- Covers the adjusting screws in front of a prosthetic knee's head. It comes off forward, often, for setting.
- Datum: shin tube axis and the knee's bottom face; y rearward, z up.
- Head above it: 44 mm wide, front rounded at 22 mm about y -16.5. Its underside follows a 14 mm radius about y -13.5, z 156, then runs straight to a 14 mm radius about y 24.1, z 135.1. From the first radius its front rises to the plate, leaning 3° forward. Its middle, 18 mm wide, hangs into the cover, down to z 121.9 at y -12.7 and z 114.9 at y 6.6.
- Plate overhead at z 162.5.
- A tongue on the head, 11 mm wide, ends at z 114.3 with an M3 thread from below at y -8.5.
- Moving links pass both sides, 46 mm apart.
- From below, behind y 8, a link and two posts enter, 29 mm over all; the cover must never stop them.
- Knocks, sweat; 400 a year.

A thin, doubly curved shell that takes knocks suits moulded ABS; over the years, milling each one from solid would, I expect, cost more than a simple mould. Most of the wall is 2.4 mm, and the sides have 0.75° of draft.

The outside follows the head at a radius of 22.2 mm, which leaves 0.8 mm to the link on each side. The rim follows the head's underside and the plate with a gap of 0.3 mm.

Below, a narrow keel, 16 mm wide, wraps the tongue and seats on its end. One countersunk M3 screw through its floor holds everything, so the cap is off in a moment.

The rear opening is 31 mm wide at the bottom, 1 mm clear of the posts on each side. Its flanks slope 3°, so that the mould's halves can shut against each other there without a slide.

The model, in CadQuery:

```python
"""Knee cap."""

import math
import cadquery as cq

PIVOT_D = cq.Vector(11, 91)
REAR_LINK_LENGTH, REAR_LINK_LEAN = 46, math.radians(16.5)
PIVOT_C = PIVOT_D + cq.Vector(math.sin(REAR_LINK_LEAN), math.cos(REAR_LINK_LEAN)) * REAR_LINK_LENGTH
WIDTH = 44  # of the head
EAR_R = 14
CLEARANCE = {3: 3.4, 5: 5.5, 6: 6.6}
SUNK_HEAD = {3: 6.72, 5: 11.2}  # ISO 10642
PLATE_Z = 162.5
HEAD_ROUND_Y = -16.5  # centre of the half round that head and knee cap share in plan
BROW, BROW_R, BROW_LEAN = cq.Vector(-13.5, 156), 14, math.radians(3)
TONGUE_WIDTH, TONGUE_Z = 11, 114.3  # carries the knee cap
COVER_R, COVER_WALL, COVER_DRAFT, COVER_GAP, COVER_EDGE_R = 22.2, 2.4, 0.75, 0.3, 3
CHIN_Z, CHIN_FRONT_Y, CHIN_FRONT_R, CHIN_REAR_Y, CHIN_REAR_R = 113, -2.5, 42, 3.5, 18
KEEL_WIDTH, KEEL_FRONT, KEEL_BACK, KEEL_Z, KEEL_HEIGHT, KEEL_R, KEEL_EDGE_R = 16, -20.5, 1.5, 111.3, 12, 5, 1.2
KEEL_BOW_Y, KEEL_BOW_R = -12, 17  # its underside sweeps up to the front
COVER_SCREW = 3
COVER_SCREW_Y = -8.5
COVER_OPENING, COVER_OPENING_R, SHUT_OFF = 31, 1, 3  # for the link and the two posts that enter from below
KEEL_ROOT_R = 0.6


def head_plan(radius, z):
    """Head and knee cap, seen from above."""
    return (
        cq.Workplane("XY", origin=(0, 0, z))
        .moveTo(-radius, 2 * WIDTH)
        .lineTo(-radius, HEAD_ROUND_Y)
        .threePointArc((0, HEAD_ROUND_Y - radius), (radius, HEAD_ROUND_Y))
        .lineTo(radius, 2 * WIDTH)
        .close()
    )


def touches(edge, body):
    """Whether the middle of an edge lies on a body."""
    middle = cq.Vertex.makeVertex(*edge.positionAt(0.5).toTuple())
    return middle.distance(body.val()) < 0.01


def cover_form(wall):
    """The knee cap's outside as a solid, or with a wall the room inside it."""
    top, front, rear = PLATE_Z + wall, CHIN_FRONT_R - wall, CHIN_REAR_R - wall
    keel_z, keel_width = (TONGUE_Z, TONGUE_WIDTH + 2 * KEEL_ROOT_R) if wall else (KEEL_Z - KEEL_EDGE_R, KEEL_WIDTH)
    keel_front, keel_back = KEEL_FRONT + wall, KEEL_BACK + 2 * KEEL_R + wall

    keel_plan = cq.Sketch().rect(keel_width, keel_back - keel_front).vertices().fillet(KEEL_R - wall)
    keel = (
        cq.Workplane("XY", origin=(0, (keel_front + keel_back) / 2, keel_z))
        .placeSketch(keel_plan)
        .extrude(KEEL_HEIGHT, taper=-2 * COVER_DRAFT)
    )
    if wall:
        keel = keel.faces("<Z").edges().fillet(KEEL_ROOT_R)
    else:
        bow = (
            cq.Workplane("YZ")
            .center((KEEL_BOW_Y + WIDTH) / 2, KEEL_Z + KEEL_BOW_R)
            .slot2D(WIDTH - KEEL_BOW_Y + 2 * KEEL_BOW_R, 2 * KEEL_BOW_R)
            .extrude(KEEL_WIDTH, both=True)
        )
        # the rim of the underside, without the line where the bow begins
        keel = (
            keel.intersect(bow)
            .edges()
            .filter(lambda e: e.Center().z < KEEL_Z + 3 and abs(e.Center().y - KEEL_BOW_Y) > 0.1)
            .fillet(KEEL_EDGE_R)
        )

    above = top + CHIN_FRONT_R
    side = (
        cq.Workplane("YZ")
        .moveTo(CHIN_FRONT_Y - front, above)
        .lineTo(CHIN_FRONT_Y - front, CHIN_Z + CHIN_FRONT_R)
        .tangentArcPoint((front, -front))
        .lineTo(CHIN_REAR_Y, CHIN_Z + wall)
        .tangentArcPoint((rear, rear))
        .lineTo(CHIN_REAR_Y + rear, above)
        .close()
        .extrude(WIDTH, both=True)
    )
    form = (
        head_plan(COVER_R - wall, top)
        .extrude(KEEL_Z - top, taper=COVER_DRAFT)
        .intersect(side)
        .edges("not |X")
        .filter(lambda e: e.BoundingBox().zmax < top - 1)
        .fillet(COVER_EDGE_R - wall)
    )
    body = form.union(keel)
    if not wall:
        body = body.edges().filter(lambda e: touches(e, form) and touches(e, keel)).fillet(KEEL_ROOT_R)
    return body


def cover_beyond():
    """All that lies above and behind the knee cap's rim, seen from the side."""
    far, top = 2 * WIDTH, PLATE_Z - COVER_GAP
    brow_r, ear_r = BROW_R + COVER_GAP, EAR_R + COVER_GAP
    start = BROW - cq.Vector(math.cos(BROW_LEAN), math.sin(BROW_LEAN)) * brow_r
    # where the seam between head and knee cap meets the top plate
    peak_y = start.x - (top - start.y) * math.tan(BROW_LEAN)
    along = (PIVOT_C - BROW).normalized()
    out = cq.Vector(along.y, -along.x)
    leave, arrive = BROW + out * brow_r, PIVOT_C + out * ear_r
    return (
        cq.Workplane("YZ")
        .moveTo(-far, top)
        .lineTo(peak_y, top)
        .lineTo(start.x, start.y)
        .tangentArcPoint((leave.x, leave.y), relative=False)
        .lineTo(arrive.x, arrive.y)
        .tangentArcPoint((PIVOT_C.x, PIVOT_C.y - ear_r), relative=False)
        .lineTo(far, PIVOT_C.y - ear_r)
        .lineTo(far, top + far)
        .lineTo(-far, top + far)
        .close()
        .extrude(WIDTH, both=True)
    )


def cover_opening():
    """Where the link and the two posts come through the knee cap."""
    plan = cq.Sketch().rect(COVER_OPENING, WIDTH).vertices().fillet(COVER_OPENING_R)
    return (
        cq.Workplane("XY", origin=(0, KEEL_BACK + WIDTH / 2, KEEL_Z - 1))
        .placeSketch(plan)
        .extrude(2 * KEEL_HEIGHT, taper=-SHUT_OFF)
    )


cover = (
    cover_form(0)
    .cut(cover_form(COVER_WALL))
    .cut(cover_beyond())
    .cut(cover_opening())
    .faces("<Z")
    .workplane(origin=(0, COVER_SCREW_Y, KEEL_Z))
    .cskHole(CLEARANCE[COVER_SCREW], SUNK_HEAD[COVER_SCREW], 90, depth=KEEL_HEIGHT)
)

result = cover
```
